Gear teeth inside a machine carriage are greased through openings in a 12 mm aluminium wall. I need a cover that keeps dust out and grease in, goes on and off by hand without tools, and can't get lost inside.

The wall has a recess 90 × 16 mm with round ends, 2.2 mm deep. From its floor two slots, 28 × 8 mm with round ends, go right through. Measured from the recess's middle, they lie 26 mm up and down and 2.5 mm to the left. Behind the wall 10 mm is free. Outside, up to 15 mm may stand out.

There is no load beyond vibration and the pull of a hand. Each carriage has two openings, so we need 600 covers a year.

Grease and a snap fit both point to nitrile rubber, pressed in a simple mould; 600 a year is enough for one.

The head is 89.2 × 15.2 × 2 mm, so it drops into the recess with 0.4 mm all round and lies 0.2 mm below the wall's face. Two skirts fill the slots. They are hollow with 1.5 mm walls, so they can fold inward as they pass.

Behind the wall each skirt has a barb that stands out 0.5 mm. Its entry slope is 25° and its back slope 30°: it pushes in easily, holds against vibration and still lets go at a firm pull. The nose reaches 3 mm past the wall, well inside the free room. The same soft barb strips out of the mould without a slide.

A tab 20 mm long, 3 mm thick and 10 mm high gives two fingers a grip. Because the slots lie off-centre, the plug fits only one way round.

CAD program (build123d, mm):

```python
"""Window plug."""

import math
from functools import cache
from build123d import *

EDGE = 0.5
PLATE_T = 12
WINDOW_X = 48.5
WINDOW_L = 90
WINDOW_W = 16
WINDOW_DEEP, GREASE_X, GREASE_SPAN, GREASE_L, GREASE_W = 2.2, 46, 52, 28, 8  # two greasing slots under each plug
PLUG_T, PLUG_PLAY, PLUG_WALL, PLUG_BARB, PLUG_NOSE = 2, 0.8, 1.5, 0.5, 3
BARB_IN, BARB_OUT = 25, 30  # slopes of the barbs, in degrees from the way in and out
TAB_L, TAB_T, TAB_H = 20, 3, 10  # pull tab of the plug


def both(*values):
    return sorted(side * v for v in values for side in (-1, 1))


def upper(z):
    return Plane.XY.offset(z)


def skirts(z, out=0):
    """The outlines of two greasing slots, widened by out, at the height z of their plug."""
    with BuildSketch(upper(z), mode=Mode.PRIVATE) as ring:
        with Locations(*[(GREASE_X - WINDOW_X, v) for v in both(GREASE_SPAN / 2)]):
            SlotOverall(GREASE_L + 2 * out, GREASE_W + 2 * out, rotation=90)
    return ring.sketch


@cache
def make_window_plug():
    """Its head lies on z = 0; the barbs round its hollow skirts snap in behind the plate, and let go at a pull on the tab."""
    behind, back = WINDOW_DEEP - PLATE_T, PLUG_BARB / math.tan(math.radians(BARB_OUT))
    with BuildPart() as plug:
        with BuildSketch():
            SlotOverall(WINDOW_L - PLUG_PLAY, WINDOW_W - PLUG_PLAY, rotation=90)
        extrude(amount=PLUG_T)
        fillet(plug.edges().group_by(Axis.Z)[-1], EDGE)
        with BuildSketch(upper(PLUG_T)):
            SlotOverall(TAB_L, TAB_T, rotation=90)
        extrude(amount=TAB_H)
        fillet(plug.edges().group_by(Axis.Z)[-1], TAB_T / 3)
        extrude(skirts(0), behind)
        extrude(skirts(behind - back, PLUG_BARB), back, taper=BARB_OUT)
        extrude(skirts(behind - back, PLUG_BARB), back - PLUG_NOSE, taper=BARB_IN)
        extrude(skirts(0, -PLUG_WALL), behind - PLUG_NOSE, mode=Mode.SUBTRACT)
    return plug.part


result = make_window_plug()
```
